- Middle section of a camera crane's boom; it bridges 1,500 mm between the nose and main sections.
- Both neighbours are 80 mm wide and 100 mm high outside, and the faces should run through flush.
- At each end an inner sleeve, 75.3 × 95.3 mm, reaches 100 mm in. It has M6 threads in both sides at mid height, 35 and 80 mm from the joint.
- Load: 24 kg hangs 3.0 m ahead of the rear joint. A stay normally carries it, but the section must survive a slack stay.
- Mass ahead of the pivot has to be balanced with iron behind it.
- Used outdoors and handled at every rigging. 60 a year.

The sleeves and the flush outside leave room for a 2 mm wall, so I use 80 × 100 × 2 mm tube in 6063-T6, sawn to 1,500 mm, routed, drilled and powder coated. The sleeves slide in with 0.7 mm of play. Four 6.6 mm holes pass through both side walls, 35 and 80 mm from each end.

Nine 68 mm holes lighten the top wall at 135 mm pitch. They save only about 0.18 kg, but do so ahead of the pivot. The last ones end 176 mm from the tube's ends, well clear of the sleeves.

With the stay slack, the rearmost hole sees 24 × 9.81 × 2.79 = 657 N m from the load. The boom's own 6 kg ahead of it adds 6 × 9.81 × 1.4 = 82 N m, which makes 739 N m. The section there has a modulus of about 10,400 mm³, which gives 71 MPa, well under what 6063-T6 yields at. The side walls stay whole, apart from the screw holes.

The part in OpenSCAD (millimetres):

```openscad
// Extension segment. x runs rearward from the boom's pivot: the front joint is at -3200 and the rear joint at -1700.

$fn = 96;

BOOM_W = 80;
BOOM_H = 100;
BOOM_WALL = 2;
BOOM_R = 3;
BOOM_JOINTS = [-3200, -1700];
VENT_D = 68;  // lightening holes in the top wall
VENT_PITCH = 135;
SLEEVE_SCREWS = [-80, -35, 35, 80];
CLEAR_M6 = 6.6;
eps = 0.1;

start = BOOM_JOINTS[0];
end = BOOM_JOINTS[1];
VENTS = [for (k = [-4:4]) (start + end) / 2 + k * VENT_PITCH];
JOINT_SCREWS = [for (joint = BOOM_JOINTS, x = SLEEVE_SCREWS) joint + x];

module rounded_rectangle(width, height, corner) {
    offset(r = corner)
        square([width - 2 * corner, height - 2 * corner], center = true);
}

module box_section(width, height, wall, corner) {
    difference() {
        rounded_rectangle(width, height, corner);
        rounded_rectangle(width - 2 * wall, height - 2 * wall, corner - wall);
    }
}

module through_sides(places, d) {
    for (x = places)
        translate([x, 0, 0])
            rotate([90, 0, 0])
                cylinder(d = d, h = BOOM_W + 2 * eps, center = true);
}

module through_top(places, d) {
    for (x = places)
        translate([x, 0, BOOM_H / 2 - BOOM_WALL - eps])
            cylinder(d = d, h = BOOM_WALL + 2 * eps);
}

difference() {
    translate([start, 0, 0])
        rotate([90, 0, 90])
            linear_extrude(height = end - start)
                box_section(BOOM_W, BOOM_H, BOOM_WALL, BOOM_R);
    through_sides([for (x = JOINT_SCREWS) if (start < x && x < end) x], CLEAR_M6);
    through_top(VENTS, VENT_D);
}
```
